- Lower half of a toy robot's drive gearbox, used in both feet and one shoulder.
- Datum: output axle at X = 0; the lid closes at Z = 0, and this half lies below.
- Motor along X: face at X -42.4, 25.1 mm long, 20.4 across and 15.4 over its flats (top and bottom); 6.15 mm bosses at both ends; two tags at the rear.
- Crown gear: 2 mm pin at X -23, gear 20.1 mm across, underside at Z -5.
- Compound gear: 2 mm pin at X -11.5, gear 18.7 mm across, underside at Z -1.5. Both pins are held here and reach Z -8.
- Axle: 3.9 mm journal; its head turns just below Z -9.3.
- Lid: screws of 2.2 mm at (-36.6, ±7).
- Feet: posts at (-4, 15) and (-63, 15), faces at Z -1.5.
- Shoulder: ribs at X -55.5, -40.5 and -13.5 leave 23.9 mm across Y, and 9.5 mm below Z = 0.
- Gear teeth push with up to 5 N.
- 300,000 a year.

One housing for three places saves tools, so it carries the feet's mounting ears and still slips between the shoulder's ribs, which stand between the two ears along X. At 300,000 a year it is injection moulded, in ABS with a 1.5 mm floor and 1.4 mm side walls: 23.8 mm wide without the ears, and 9.3 mm deep.

The room is 7.8 mm deep, which holds the motor's flats with 0.1 mm to spare. Half bores of 6.25 mm seat its end bosses, and notches pass the tags.

Bores of 1.98 mm grip the gear pins. The compound gear's boss has to stop at Z -5.4, because the crown gear sweeps over it. So a thin post, 3.3 mm from that pin on the side away from the crown gear, holds the compound gear at its height.

The axle runs in a bore 3.9 mm long, which draft widens from 4.08 mm inside to 4.16 mm outside. Tooth load of 5 N gives 5 / (3.9 × 3.9) = 0.3 MPa there.

The two screw bosses stand in the free space between motor and crown gear. The ears are 1.5 mm thick, and their undersides meet the feet's posts.

The part in CadQuery (millimetres):

```python
"""Gearbox base."""

from math import atan2, copysign, cos, radians, tan
import cadquery as cq

DRAFT = 0.6  # ribs, bosses and bores
SMALL_SCREW = dict(pilot=1.75, clear=2.4, boss=4.6)  # the lid's and the ears' screws
SPIGOT, LEAD_IN = 1, 0.4  # a screw boss enters the other half by this, and has this chamfer
MODULE = 0.5
PINION = 10
WHEEL = 36
CENTRES = MODULE * (PINION + WHEEL) / 2
PIN_D = 2
PIN_LENGTH = 16
AXLE_STEPS = ((3.9, 4.9), (3.5, 19))  # diameter and end of an axle's two journals: each knurl, 0.25 proud, is smaller than the bores that it passes
CROWN_Z = -5
MOTOR_LENGTH = 25.1
MOTOR_SHAFT = 11.8
MOTOR_BOSS_D = 6.15
MOTOR_TAGS = (7.6, 1.7)
CASE_ROOM, CASE_WALL, CASE_HALF = 7.8, 1.5, 11.9  # half height of the room in the drive gearbox, its wall, and its half width
MOTOR_X = -2 * CENTRES - 7.6 - MOTOR_SHAFT
CASE_NOSE, CASE_TAIL = MOTOR_X - MOTOR_LENGTH - 0.2 - CASE_WALL, 11.3
CASE_SCREWS, CASE_EARS = ((-36.6, -7), (-36.6, 7)), ((-4, 15), (-63, 15))
COMPOUND_Z = -1.5


def outline(points, z=0.0, inset=0.0, least=0.15):
    """A closed outline through corners (x, y) or (x, y, radius), drawn in by inset; no radius shrinks under least."""
    spots = [complex(*p[:2]) for p in points]
    hand = copysign(1, sum((a.conjugate() * b).imag for a, b in zip(spots, spots[1:] + spots[:1])))
    corners = []
    for k, here in enumerate(spots):
        come, go = here - spots[k - 1], spots[(k + 1) % len(spots)] - here
        come, go = come / abs(come), go / abs(go)
        turn = atan2((go / come).imag, (go / come).real)
        here += (come + go) * 1j * hand * inset / (1 + cos(turn))
        radius = max(points[k][2] - inset * hand * copysign(1, turn), least) if len(points[k]) > 2 else 0
        back = radius * abs(tan(turn / 2))
        corners.append((here - come * back, here + (go - come) / abs(go - come) * radius * (1 / cos(turn / 2) - 1),
                        here + go * back) if radius else (here,))
    corners = [[(p.real, p.imag) for p in corner] for corner in corners]
    wire = cq.Workplane("XY", origin=(0, 0, z)).moveTo(*corners[0][0])
    for k, corner in enumerate(corners):
        if k:
            wire = wire.lineTo(*corner[0])
        if len(corner) > 1:
            wire = wire.threePointArc(corner[1], corner[2])
    return wire.close().val()


def prism(points, z0, z1, draft=DRAFT, inset=0.0):
    """An outline extruded from z0 to z1, shrinking by draft on its way."""
    return cq.Solid.makeLoft([outline(points, z0, inset), outline(points, z1, inset + abs(z1 - z0) * tan(radians(draft)))], True)


def tub(points, depth, draft, inset, radius):
    """A prism whose far edges and upright corners are rounded."""
    corners = [(*p[:2], p[2] if len(p) > 2 else radius) for p in points]
    solid = cq.Solid.makeLoft([outline(corners, -z, inset + z * tan(radians(draft)), radius + 0.1) for z in (0, depth)], True)
    return cq.Workplane(obj=solid).edges("<Z").fillet(radius)


def post(at, d, z0, z1, draft=DRAFT):
    """A round post or pin of diameter d at z0, shrinking by draft toward z1."""
    plane, length = cq.Plane((*at, z0), (0.6, 0.8, 0), (0, 0, z1 - z0)), abs(z1 - z0)
    if draft:
        solid = cq.Solid.makeCone(d / 2, d / 2 - length * tan(radians(draft)), length)
    else:
        solid = cq.Solid.makeCylinder(d / 2, length)
    return solid.moved(cq.Location(plane))


def rod(x, d, length):
    """A round bar that lies in the parting."""
    return cq.Workplane(cq.Plane((x, 0, 0), (0, 0, 1), (1, 0, 0))).circle(d / 2).extrude(length)


def box_corners(x0, x1, y0, y1, radius=0):
    return [(x, y, radius) if radius else (x, y) for x, y in ((x0, y0), (x1, y0), (x1, y1), (x0, y1))]


def notch(points, depth):
    """A notch that is open toward the parting."""
    return prism(points, 0.5, -depth)


def pilot_boss(at, length=45):
    radius = SMALL_SCREW["boss"] / 2
    return (
        cq.Workplane(cq.Plane((*at, 0), (0, 0, -1), (0.8, 0.6, 0)))
        .polyline([(-SPIGOT, 0), (-SPIGOT, radius - LEAD_IN), (LEAD_IN - SPIGOT, radius),
                   (length, radius + taper(length + SPIGOT - LEAD_IN) / 2), (length, 0)])
        .close()
        .revolve(360, (0, 0, 0), (1, 0, 0))
    )


def taper(length):
    """What draft takes off a diameter over a length."""
    return 2 * length * tan(radians(DRAFT))


CASE_LINE = [(CASE_NOSE, -CASE_HALF, 2), (-22, -CASE_HALF), (CASE_TAIL, -CASE_TAIL, 11), (CASE_TAIL, CASE_TAIL, 11), (-22, CASE_HALF),
             (CASE_NOSE, CASE_HALF, 2)]
MOTOR_ROOM = box_corners(CASE_NOSE, MOTOR_X + CASE_WALL + 0.1, -CASE_HALF, CASE_HALF, 2)
GEAR_ROOM = [(MOTOR_X, -CASE_HALF, 2), *CASE_LINE[1:-1], (MOTOR_X, CASE_HALF, 2)]
COMPOUND_AT, CROWN_AT = (-CENTRES, 0), (-2 * CENTRES, 0)
floor, top = -CASE_ROOM, -(CASE_ROOM + CASE_WALL)

room = (
    tub(MOTOR_ROOM, CASE_ROOM, 1, CASE_WALL - 0.1, CASE_WALL / 2)
    .union(tub(GEAR_ROOM, CASE_ROOM, 1, CASE_WALL - 0.1, CASE_WALL / 2))
    .union(cq.Workplane(obj=prism(box_corners(MOTOR_X - MOTOR_LENGTH - 0.1, MOTOR_X - 5, -7, 7), floor, floor + 1, -1)))  # the can's square rear edge lies here
)
for at in CASE_SCREWS:
    room = room.cut(pilot_boss(at))
for at, d, z in (((0, 0), 6.8, -5.4), (COMPOUND_AT, 5, CROWN_Z - 0.4), (CROWN_AT, 5, CROWN_Z - 0.05),
                 ((3.3 - CENTRES, 0), 2.4, COMPOUND_Z - 0.1)):
    room = room.cut(cq.Workplane(obj=post(at, d, z, top, -DRAFT)))

base = tub(CASE_LINE, CASE_ROOM + CASE_WALL, 1, 0, 1.5 * CASE_WALL).cut(room)

# Seats for the motor's rear boss and its two tags.
base = base.cut(rod(CASE_NOSE - 1, MOTOR_BOSS_D + 0.1, 3))
for y in (-MOTOR_TAGS[0], MOTOR_TAGS[0]):
    base = base.cut(cq.Workplane(obj=notch(box_corners(CASE_NOSE - 1, CASE_NOSE + 2, y - 1.4, y + 1.4), 3.2)))

base = base.cut(rod(MOTOR_X - 1, MOTOR_BOSS_D + 0.1, 3))
base = base.cut(cq.Workplane(obj=post((0, 0), AXLE_STEPS[0][0] + 0.15, -4, top, -DRAFT)))
for at in (COMPOUND_AT, CROWN_AT):
    base = base.cut(cq.Workplane(obj=post(at, PIN_D - 0.02, 0, -PIN_LENGTH / 2, 0)))

# The feet of the screw bosses
feet = [cq.selectors.NearestToPointSelector((x, y, floor)) for x, y in CASE_SCREWS]
base = base.edges(feet[0] + feet[1]).fillet(CASE_WALL / 4)

# The tips of the pilot bosses that stand out of their half.
for at in CASE_SCREWS:
    base = base.union(pilot_boss(at, 0))
for x, y in CASE_EARS:
    ear = prism([(x - 3, 10.9), (x + 3, 10.9), (x + 3, y + 3, 2.8), (x - 3, y + 3, 2.8)], -CASE_WALL, 0, 0)
    base = base.union(cq.Workplane(obj=ear))

for at in CASE_SCREWS:
    base = base.cut(cq.Workplane(obj=post(at, SMALL_SCREW["pilot"], SPIGOT, -7.6)))
for at in CASE_EARS:
    base = base.cut(cq.Workplane(obj=post(at, SMALL_SCREW["clear"], -CASE_WALL, 0, 0)))

result = base
```
